This is the suction chamber between a pump and its motor plate. The shaft is z, forward; z = 0 is the vane ring's front face.

- Vane ring: 64.6 mm across, entering from aft, with an O-ring round its front edge; M4 screws at x ±36, y ±24.5, through lugs whose front faces lie at z = −5.
- Steel wear ring: z = 0 to 32, bore 58.8, outside 62.6 tapering to 61.9 mm.
- Shutter: 56.5 x 60 mm (x, z), centred at z = 115, sliding along y. Its lids land on gaskets bedded at y ±34.
- Latch pivots: 11 mm feet, screwed on at z = 88.5, (43.3, −6) and (−43.3, 6). The latches' weights stop on walls at y ±31, z = 161.
- Motor plate: at z = 190, 108 mm across, with an 88 mm spigot 2 mm high; M4 threads at radius 50, ±51 and ±129 degrees; a 5 mm hose passes at x = 50.

It carries 10.5 l/s of sandy sea water and 90 N of axial pull, inside a 109.8 mm tube. 1,200 a year.

Ports, bosses and a round-to-flat body in one piece call for moulding at 1,200 a year. PA6-GF30 is stiff enough: 90 N on the walls beside the ports is well under 1 MPa.

The outside is flat and parallel at y ±34, so both gaskets bed squarely. The core draws out forward with half a degree of draft, and the flat walls grow from 2.8 mm at the flange to about 4 mm. Each port is 58.5 x 62 mm, which gives the shutter 1 mm of play a side.

A 3 mm radius leads the water into the pump. The wear ring's seat tapers with the ring, which centres it. Four bosses take M4 inserts for the vane ring's screws, and a 64.7 mm socket locates that ring.

Moulding alone won't hold the pump true to the shaft. The 5 mm flange is therefore faced afterwards and recessed to 88.04 mm for the spigot. Two 3.2 mm holes take the pivots' screws.

CAD program (CadQuery, mm):

```python
"""Pump chamber. Its flange is bedded on the motor plate in liquid gasket. The brief's z = 0 is z = 93 here."""

import math
import cadquery as cq

PORT_Z, PORT_W, PORT_L = 208, 58.5, 62
PUMP_BORE = 58.8
STATOR_Z1 = 93
SOCKET_L = 5
SOCKET_D = 64.7
TIE_X = 36
TIE_Y = 24.5
WEAR_D = 62
WEAR_L = 32
WEAR_TAPER = 0.35
CHAMBER_Z0, CHAMBER_Z1, CHAMBER_R, CHAMBER_FLAT, CHAMBER_SIDE, CHAMBER_WALL = STATOR_Z1 + WEAR_L, 283, 53, 34, 47, 2.8
CHAMBER_FLANGE_T, CHAMBER_END, BELL_R = 5, 3.5, 3  # the last two: the wall round the pump's mouth, and the mouth's radius
RIB_Y = 26.5
PAWL_X, PAWL_Y, PAWL_Z = 39, 6, PORT_Z - RIB_Y  # the latch's outer face, and its pivot, clear of the hose
COOLING_D = 5
COOLING_X = 50
POD_D = 108
POD_BOLT_R = 50
CHAMBER_BOLT_ANGLE = 51
SPIGOT_D, SPIGOT_L = 88, 2  # centres the pump on the shaft


def slope(degrees):
    return math.tan(math.radians(degrees))


def polar(r, degrees):
    return (r * math.cos(math.radians(degrees)), r * math.sin(math.radians(degrees)))


def four(x, y):
    return [(x, y), (-x, y), (-x, -y), (x, -y)]


def turned(corners):
    """A half section of radii and heights, revolved about z."""
    return cq.Workplane("XZ").polyline(corners).close().revolve(360, (0, 0, 0), (0, 1, 0))


def pin(d, z0, z1, draft=0.5):
    """A boss or core pin of diameter d at z0 that narrows toward z1."""
    return turned([(0, z0), (d / 2, z0), (d / 2 - abs(z1 - z0) * slope(draft), z1), (0, z1)])


def block(width, depth, z, length):
    """A rectangular boss or core that narrows aft from z."""
    draft = 2 * length * slope(0.5)
    return (
        cq.Workplane("XY", origin=(0, 0, z))
        .rect(width, depth)
        .workplane(offset=-length)
        .rect(width - draft, depth - draft)
        .loft(ruled=True)
    )


def insert_hole(d, length, z, way):
    """The tapered hole of a heat-set insert, from z along way."""
    return pin(d + 1 + length * slope(0.5), z, z + way * (length + 2))


TIES = four(TIE_X, TIE_Y)
CHAMBER_BOLTS = four(*polar(POD_BOLT_R, CHAMBER_BOLT_ANGLE))


def chamber_prism(inset, z, length):
    """The chamber's outside or inside, aft from z."""
    depth = 2 * (CHAMBER_FLAT - inset) if inset else 2 * POD_D
    return pin(2 * (CHAMBER_R - inset), z, z - length).intersect(
        block(2 * (CHAMBER_SIDE - inset), depth, z, length)
    )


def port():
    return (
        cq.Workplane("XZ", origin=(0, 5 - CHAMBER_FLAT, PORT_Z))
        .sketch()
        .rect(PORT_W, PORT_L)
        .vertices()
        .fillet(1.5)
        .finalize()
        .extrude(6, taper=-0.5)
    )


def chamber_moulding():
    z0, z1, collar = CHAMBER_Z0, CHAMBER_Z1, STATOR_Z1 - SOCKET_L
    socket, seat, bore, end = SOCKET_D / 2, WEAR_D / 2, PUMP_BORE / 2, CHAMBER_Z0 + CHAMBER_END
    part = chamber_prism(0, z1, z1 - z0).intersect(
        cq.Workplane("XY", origin=(0, 0, z0)).box(POD_D, 2 * CHAMBER_FLAT, z1 - z0, centered=(True, True, False))
    )
    part = part.union(pin(POD_D, z1, z1 - CHAMBER_FLANGE_T, 1))
    part = part.union(pin(SOCKET_D + 5.4, z0, collar))
    for x, y in TIES:
        web = (
            block(7, 3.2, z0, z0 - collar)
            .translate((socket + 4.5, 0, 0))
            .rotate((0, 0, 0), (0, 0, 1), math.degrees(math.atan2(y, x)))
        )
        part = part.union(web).union(pin(2 * 5.2, z0, collar).translate((x, y, 0)))
    bell = (
        turned([(0, z0), (bore, z0), (bore + 0.1, end), (POD_D, end), (POD_D, z1 + 1), (0, z1 + 1)])
        .edges("%CIRCLE")
        .edges(cq.selectors.RadiusNthSelector(1))
        .fillet(BELL_R)
    )
    part = part.cut(chamber_prism(CHAMBER_WALL, z1, z1 - z0).intersect(bell))
    part = part.cut(
        turned([(0, collar), (socket + 0.6, collar), (socket + 0.04, collar + 2), (socket, STATOR_Z1), (seat + WEAR_TAPER, STATOR_Z1), (seat, z0), (0, z0)])
    )
    for x, y in TIES:
        part = part.cut(insert_hole(4, 8, collar, 1).translate((x, y, 0)))
        part = part.cut(pin(5, end, collar + 14).translate((x, y, 0)))
    part = (
        part.faces(">Z")
        .workplane(origin=(0, 0, z1))
        .pushPoints(CHAMBER_BOLTS)
        .hole(4.5, CHAMBER_FLANGE_T)
        .faces(">Z")
        .workplane(origin=(0, 0, z1))
        .pushPoints([(COOLING_X, 0)])
        .hole(COOLING_D + 0.5, CHAMBER_FLANGE_T)
    )
    for angle in (0, 180):
        part = part.cut(port().rotate((0, 0, 0), (0, 0, 1), angle))
    return part


part = (
    chamber_moulding()
    .faces(">Z")
    .workplane(origin=(0, 0, CHAMBER_Z1))
    .hole(SPIGOT_D + 0.04, SPIGOT_L + 0.2)
)
pivot_hole = (
    cq.Workplane("YZ", origin=(PAWL_X, -PAWL_Y, PAWL_Z))
    .circle(1.6)
    .extrude(CHAMBER_SIDE - PAWL_X)
)
for angle in (0, 180):
    part = part.cut(pivot_hole.rotate((0, 0, 0), (0, 0, 1), angle))

result = part
```
